Operators start, stop and charge an orchard robot from one end. Please design the panel that carries the controls there.

Datum: the vehicle's centreline (x) and the ground (z).
- Six spacers stand 50 mm off the end wall, with M4 threads, at x −105, 17 and 139, z 374 and 438.
- M16 controls, with front sizes: emergency stop 34, start 22, lit button 26, reset 24, data socket 22, battery gauge 60 × 26.
- M22 controls: charging socket 36, isolator 44.
- All reach 28 mm behind the face. You place them.
- A 3 mm lead leaves downward along the wall at x −80.
- Free room: x ±235, between the flaps of a cloth cover, z 346 to 476.

Expect a 100 N push on the stop button, rain splashes and knocks from boots. Their wiring must be sheltered from above and from the sides. Two panels a year.

Eight controls with room for fingers need a wide, low face: 460 × 103 mm. I fold it from 2 mm DC01 as a tray 46 mm deep. The rims shelter the wiring and stiffen the ends, which overhang the outer spacers by 91 and 125 mm. They stop 6 mm short of the wall, so the 3 mm lead passes and water drains.

Each sloping edge has its own rim, 52 mm long and 46 mm deep, folded back like the others. The top rim ends at x ±180, and alone it would leave the last 50 mm at each end open from above, with half the wiring of the stop and start buttons, and more than half of the data socket's, under the gaps. Slits up to 4 mm wide remain at both ends of the sloping rims, one of them right above the stop button. Sealant closes them after coating.

The 28 mm control bodies leave 24 mm to the wall for bending leads.

The stop button sits at the right-hand end, at x 180, z 420, with 11 mm between its head and the start button below. The isolator and charging socket take the middle. Gauge, reset and data socket share the left end.

Holes are 16.3 and 22.3 mm for the controls and 4.5 mm for the spacer screws, all laser cut. The upper corners slope, and the six rims all stop short of each other, so every fold is a plain straight bend. Powder coat protects the steel.

The model, in build123d:

```python
"""Switch panel."""

from types import SimpleNamespace as Sizes
from build123d import *

FAR = (0, 1, 0)
CUT = Mode.SUBTRACT
CLEARANCE = {2: 2.4, 3: 3.4, 4: 4.5, 5: 5.5, 6: 6.6, 8: 9, 10: 11, 12: 13.5, 16: 17.5}  # ISO 273
CAP_HEAD = {2: (3.8, 1.5), 3: (5.5, 2.5), 4: (7, 3), 5: (8.5, 4), 6: (10, 5), 8: (13, 6)}  # ISO 4762: head, key


def prism(points, plane, start, end, radius=0, mode=Mode.ADD):
    """An outline on a plane, from start to end along its normal."""
    with BuildSketch(plane.offset(start)) as outline:
        Polygon(*points, align=None)
        if radius:
            fillet(outline.vertices(), radius)
    extrude(outline.sketch, end - start, dir=plane.z_dir, mode=mode)


def folded(line, thickness, plane, start, end, radius=None):
    """Sheet bent along a line (the middle of the sheet) on a plane, from start to end along its normal."""
    radius = radius or thickness
    points = [Vector(p) for p in line]
    ways = [(b - a).normalized() for a, b in zip(points, points[1:])]
    bends = list(zip(points, ways[:1] + ways, ways + ways[-1:]))
    sides = [[p + Vector(-(a + b).Y, (a + b).X) * side * thickness / 2 / (1 + a.dot(b)) for p, a, b in bends] for side in (1, -1)]
    with BuildSketch(plane.offset(start)) as section:
        Polygon(*[(p.X, p.Y) for p in sides[0] + sides[1][::-1]], align=None)
        for (_, a, b), left, right in list(zip(bends, *sides))[1:-1]:
            inner, outer = (left, right) if a.cross(b).Z > 0 else (right, left)
            fillet(section.vertices().sort_by_distance(inner)[0], radius)
            fillet(section.vertices().sort_by_distance(outer)[0], radius + thickness)
    extrude(section.sketch, end - start, dir=plane.z_dir)


def hole(at, along, d, depth, tap=0, thread=0, seat=None, ream=False, blind=False):
    """A drilled hole; tap and thread are its thread's size and depth, seat a counterbore's diameter and depth."""
    return Sizes(at=Vector(at), along=Vector(along).normalized(), d=d, depth=depth, tap=tap, thread=thread, seat=seat, ream=ream, blind=blind)


def plain(at, along, size, depth, sunk=0):
    return hole(at, along, CLEARANCE[size], depth, seat=(CAP_HEAD[size][0] + 0.5, sunk) if sunk else None)


def drill(holes, lead=0):
    """Cuts the holes; lead starts them that far outside a curved face."""
    cutters = []
    for h in holes:
        steps = [(h.d, h.depth)] + [(h.tap, h.thread)] * bool(h.tap) + [h.seat] * bool(h.seat)
        cutters += [Solid.make_cylinder(d / 2, depth + lead, Plane(h.at - h.along * lead, z_dir=h.along)) for d, depth in steps]
    add(cutters, mode=CUT)


PANEL_Y, PANEL_X, PANEL_Z, PANEL_SHEET, PANEL_SPACER = -452, 230, (352, 455), 2, 50
PANEL_SCREWS = [(x, z) for x in (-105, 17, 139) for z in (374, 438)]
CONTROLS = {
    "Stop button": ((180, 420), 16, [(11, 0), (11, 12), (17, 12), (17, 20), (11, 26)]),
    "Start button": ((180, 381), 16, [(11, 0), (11, 3), (8, 5)]),
    "Lamp button": ((103, 406), 16, [(13, 0), (13, 4), (9, 7)]),
    "Charging socket": ((58, 400), 22, [(16, 0), (16, 6), (18, 6), (18, 24), (13, 28)]),
    "Isolator": ((-62, 404), 22, [(22, 0), (20, 8), (10, 12), (10, 18)]),
    "Reset button": ((-139, 379), 16, [(12, 0), (12, 3), (9, 5)]),
    "Data socket": ((-183, 379), 16, [(11, 0), (11, 3), (8, 3), (8, 12)]),
    "Battery gauge": ((-152, 418), 16, [(9, 0), (9, 4)]),
}

t, (z0, z1), rim = PANEL_SHEET, PANEL_Z, PANEL_Y + PANEL_SPACER - 4
face, corner = PANEL_Y + t / 2, (50, 28)
outline = [(2 * t - PANEL_X, z0 + 2 * t), (PANEL_X - 2 * t, z0 + 2 * t), (PANEL_X - 2 * t, z1 - corner[1]), (PANEL_X - corner[0], z1 - 2 * t), (corner[0] - PANEL_X, z1 - 2 * t), (2 * t - PANEL_X, z1 - corner[1])]
with BuildPart() as part:
    prism(outline, Plane.XZ, -PANEL_Y - t, -PANEL_Y)
    folded([(rim, z0 + t / 2), (face, z0 + t / 2), (face, z1 - t / 2), (rim, z1 - t / 2)], t, Plane.YZ, corner[0] - PANEL_X, PANEL_X - corner[0])
    folded([(t / 2 - PANEL_X, rim), (t / 2 - PANEL_X, face), (PANEL_X - t / 2, face), (PANEL_X - t / 2, rim)], t, Plane.XY, z0 + 2 * t, z1 - corner[1])
    for (xa, za), (xb, zb) in (outline[2:4], outline[4:]):  # rims of the sloping edges; sealant closes the slits at their ends
        along = Vector(xb - xa, 0, zb - za)
        folded([(-2 * t, face), (1.5 * t, face), (1.5 * t, rim)], t, Plane((xa, 0, za), x_dir=Vector(FAR).cross(along), z_dir=along), 0, along.length)
    drill([*[hole((x, PANEL_Y, z), FAR, thread + 0.3, t) for (x, z), thread, _ in CONTROLS.values()], *[plain((x, PANEL_Y, z), FAR, 4, t) for x, z in PANEL_SCREWS]])

result = part.part
```
